Two long runners keep a spraying drone upright when it lands on stubble or soft soil. Design one runner. Measure from its middle.

- Two leg fittings slide over it, centred 118 mm either side. Each is 34 mm long, with a 16.1 mm bore and a 3.4 mm hole through its middle, 12 degrees off level.
- Outside each fitting goes a soft foam sleeve, 165 mm long with a 14.5 mm bore, which grips by its stretch and alone touches the ground.
- The runner must be at least 550 mm long to prevent tipping.
- A hard landing brings 200 N to each end, possibly all at the sleeve's tip.
- Mud, pesticide and knocks are normal.
- Quantity: 400 a year.

Everything that mates with the runner slides on from its ends, so a plain straight tube is right. I saw it from 5/8 inch 6061-T6 tube with a 1.2 mm wall. At 15.875 mm it enters the fittings freely and stretches the foam by 1.4 mm, which holds the sleeves without glue.

The length is 614 mm. From a fitting's outer face at 135 mm to the end is 172 mm, room for the 165 mm sleeve with a little over.

If the landing load sits at the sleeve's tip, it acts about 170 mm from the fitting: 200 × 170 / 189 = 180 MPa, below the alloy's yield of about 276.

Two 3.4 mm cross holes, 236 mm apart, take the fittings' bolts. They lie nearly level, close to the axis about which the tube bends, so they cost little strength.

The model, in build123d:

```python
"""Skid along x, measured from its middle; z follows the fittings' bolts, 12 degrees off level."""

from build123d import *

M3_CLEAR = 3.4
TUBE_D, TUBE_WALL = 15.875, 1.2
SKID_L = 614
HOOP_Y = 118


def tube_sketch(outside=TUBE_D, bore=TUBE_D - 2 * TUBE_WALL):
    with BuildSketch() as section:
        Circle(outside / 2)
        Circle(bore / 2, mode=Mode.SUBTRACT)
    return section.sketch


SKID = (SKID_L, [(HOOP_Y, 0), (-HOOP_Y, 0)])


def drilled_tube(length, holes):
    with BuildPart() as tube:
        extrude(Plane.YZ * tube_sketch(), length / 2, both=True)
        with Locations(*[Pos(x, 0, 0) * Rot(-angle, 0, 0) for x, angle in holes]):
            Hole(M3_CLEAR / 2)
    return tube.part


result = drilled_tube(*SKID)
```
